The stripper star lies on top of a six-jaw gripper and lifts 5 mm to push a rubber ring off its fingers. Heights are from the housing's top face.

1. Three 3.92 mm push rods at radius 28, 120° apart, end at −2.8. Each has a locking neck at −6.5. Pockets 8.5 wide and 10 deep surround them; below −4, side strips close these from radius 35.8 outward.
2. Six jaws, 7.5 mm wide and 1.5 mm proud, run midway between six arm positions. Shut, they reach in to radius 12.7; their feet lie below −5.
3. Under each arm position the housing has room 4 mm wide and 3 mm deep, out to radius 34.8. Its centre is open, 27 mm wide.
4. Tools must pass through the centre: 20 mm.
5. Blades: over the rods, one M3 screw and two 2 mm pins 9 mm apart; elsewhere two M2 screws 9 mm apart.
6. One caught blade puts 406 N on any arm at radius 28.
7. 200 a year.

One arm may have to stall the whole piston. A flat arm 5.5 × 1.5 mm would see over 3,000 MPa at its root, so I use the room below: each arm has a rib 3.4 mm wide and 3 mm deep. The section modulus becomes 12.9 mm³, and 406 N × 15.5 mm gives 488 MPa. 42CrMo4, with a yield of about 650 MPa, holds that with a margin of 1.3. The twist in the thin hub is still to be tested.

The star is turned and milled from one piece and nickel plated. The arms meet in a hub 25 mm outside and 20 mm inside. It is 6.5 mm deep, which just clears the jaws' feet. The arms stay narrow near the hub, where the jaws crowd them, and widen to 8 mm further out.

Three arms have legs 11 mm deep, with sockets 6.5 mm deep for the push rods and side threads for M3 set screws. The blade pin holes there are 2.5 mm deep. The other three arms have round tips.

CAD program (CadQuery, mm):

```python
"""Star. Its top face is z = 0, which at rest lies 1.7 above the housing's top face.

HEIGHT, STAR_TOP and LEG_LOCK_Z count from the gripper's mounting face, 87.5 below the housing's top face.
"""

import math
import cadquery as cq

HEIGHT = 87.5
LEAD = 0.3  # chamfer at the mouth of a hole
DRILL_POINT = 140
STAR_T = 1.5
STAR_GAP = 0.2  # between arms and housing at rest; the piston under the push rods lands first
STAR_TOP = HEIGHT + STAR_GAP + STAR_T
STAR_BORE = 20
STAR_HUB_D = 25
STAR_HUB_H = 6.5
STAR_RIB = (3.4, 3, 32.8)  # under each arm: width, height, centre of its round end
STAR_ARM_W = 8
STAR_NECK_W = 5.5
STAR_FLARE = (20.5, 22.5)
STAR_TIP = 36.5
STAR_SHOULDER = 34
STAR_NOSE_R = 3
STAR_FILLET = 1.6
ROD_R = 28
BLADE_HOLES = (ROD_R - 4.5, ROD_R + 4.5)
BLADE_PIN = (2, 2.5)  # over a leg, two 2 H7 holes locate a stripper blade: size, depth
BLADE_SCREW = 3  # and one M3 between them holds it
BLADE_THREAD = 2  # the other arms take two M2, through their ribs
LEG_BACK_R = 3
LEG_H = 11
LEG_SOCKET = 6.5
LEG_LOCK = (3, 5)  # set screw behind the strip
LEG_LOCK_Z = 81
PUSH_ROD_D = 4


def reamed(d, depth):
    return [(d, depth), (round(d - 0.2, 1), depth + 0.8)]


def point_length(d):
    return d / 2 / math.tan(math.radians(DRILL_POINT / 2))


def turned(points):
    """A half section revolved about z."""
    return cq.Workplane("XZ").polyline(points).close().revolve(360, (0, 0, 0), (0, 1, 0))


def drill(steps):
    """What a stepped hole takes out, from z = 0 down."""
    points, top = [(0, 0)], 0
    for d, depth in steps:
        points += [(d / 2, -top), (d / 2, -depth)]
        top = depth
    return turned([*points, (0, -top - point_length(steps[-1][0]))])


def around(body, count, r=0, start=0):
    """Copies of a body, evenly spaced about z."""
    return (
        cq.Workplane("XY")
        .polarArray(r, start, 360, count)
        .eachpoint(lambda loc: body.val().moved(loc))
    )


def upright_edges(body, r, tol=0.01):
    """The vertical edges at a distance r from z."""
    return body.edges("|Z").filter(lambda e: abs(math.hypot(e.Center().x, e.Center().y) - r) < tol)


def leg(depth):
    """A leg of the star: round behind the push rod, with a nose round the outer blade hole."""
    back, side = ROD_R - LEG_BACK_R, STAR_ARM_W / 2
    # centre of the fillet between shoulder and nose, seen from the nose's centre
    dx = STAR_SHOULDER + STAR_FILLET - BLADE_HOLES[1]
    dy = math.sqrt((STAR_NOSE_R + STAR_FILLET) ** 2 - dx**2)
    share = STAR_NOSE_R / (STAR_NOSE_R + STAR_FILLET)
    nose_x, nose_y = BLADE_HOLES[1] + dx * share, dy * share
    return (
        cq.Workplane("XY")
        .moveTo(STAR_SHOULDER, side)
        .lineTo(back + LEG_BACK_R, side)
        .tangentArcPoint((back, side - LEG_BACK_R), relative=False)
        .lineTo(back, LEG_BACK_R - side)
        .tangentArcPoint((back + LEG_BACK_R, -side), relative=False)
        .lineTo(STAR_SHOULDER, -side)
        .lineTo(STAR_SHOULDER, -dy)
        .tangentArcPoint((nose_x, -nose_y), relative=False)
        .threePointArc((BLADE_HOLES[1] + STAR_NOSE_R, 0), (nose_x, nose_y))
        .tangentArcPoint((STAR_SHOULDER, dy), relative=False)
        .close()
        .extrude(-depth)
    )


def star_arms():
    """Six arms on a ring, with a gap for each jaw; the arms between the legs have round tips."""
    side = [(0, -STAR_NECK_W / 2), (STAR_FLARE[0], -STAR_NECK_W / 2), (STAR_FLARE[1], -STAR_ARM_W / 2), (ROD_R, -STAR_ARM_W / 2)]
    arm = cq.Workplane("XY").polyline([*side, *[(x, -y) for x, y in side[::-1]]]).close().extrude(-STAR_T)
    tip = (
        cq.Workplane("XY")
        .moveTo(ROD_R, -STAR_ARM_W / 2)
        .lineTo(STAR_TIP - STAR_ARM_W / 2, -STAR_ARM_W / 2)
        .threePointArc((STAR_TIP, 0), (STAR_TIP - STAR_ARM_W / 2, STAR_ARM_W / 2))
        .lineTo(ROD_R, STAR_ARM_W / 2)
        .close()
        .extrude(-STAR_T)
    )
    arms = cq.Workplane("XY").circle(STAR_HUB_D / 2).extrude(-STAR_T).union(around(arm, 6))
    arms = upright_edges(arms, STAR_HUB_D / 2).fillet(STAR_FILLET)
    return arms.union(around(tip, 3, start=60))


def star_ribs():
    """Hub, ribs and legs, which stand under the star's arms."""
    width, height, end = STAR_RIB
    depth = STAR_T + height
    rib_pair = cq.Workplane("XY").slot2D(2 * end + width, width).extrude(-depth)
    ribs = cq.Workplane("XY").circle(STAR_HUB_D / 2).extrude(-depth).union(around(rib_pair, 3))
    ribs = upright_edges(ribs, STAR_HUB_D / 2).fillet(STAR_FILLET)
    ribs = ribs.union(around(leg(depth), 3))
    return upright_edges(ribs, ROD_R - LEG_BACK_R, 0.5).fillet(STAR_FILLET)


star = (
    star_arms()
    .union(star_ribs())
    .union(cq.Workplane("XY").circle(STAR_HUB_D / 2).extrude(-STAR_HUB_H))
    .union(around(leg(LEG_H), 3))
    .pushPoints([(0, 0)])
    .hole(STAR_BORE)
)

for r in BLADE_HOLES:
    star = star.cut(around(drill(reamed(*BLADE_PIN)), 3, r))
    star = star.polarArray(r, 60, 360, 3).hole(BLADE_THREAD)

socket = turned(
    [
        (0, -LEG_H),
        (PUSH_ROD_D / 2 + LEAD, -LEG_H),
        (PUSH_ROD_D / 2, -LEG_H + LEAD),
        (PUSH_ROD_D / 2, -LEG_H + LEG_SOCKET),
        (0, -LEG_H + LEG_SOCKET),
    ]
)
lock = (
    cq.Workplane("YZ", origin=(ROD_R, 0, LEG_LOCK_Z - STAR_TOP))
    .circle(LEG_LOCK[0] / 2)
    .extrude(STAR_TIP - ROD_R)
)
star = (
    star.polarArray(ROD_R, 0, 360, 3)
    .hole(BLADE_SCREW)
    .cut(around(socket, 3, ROD_R))
    .cut(around(lock, 3))
)

result = star
```
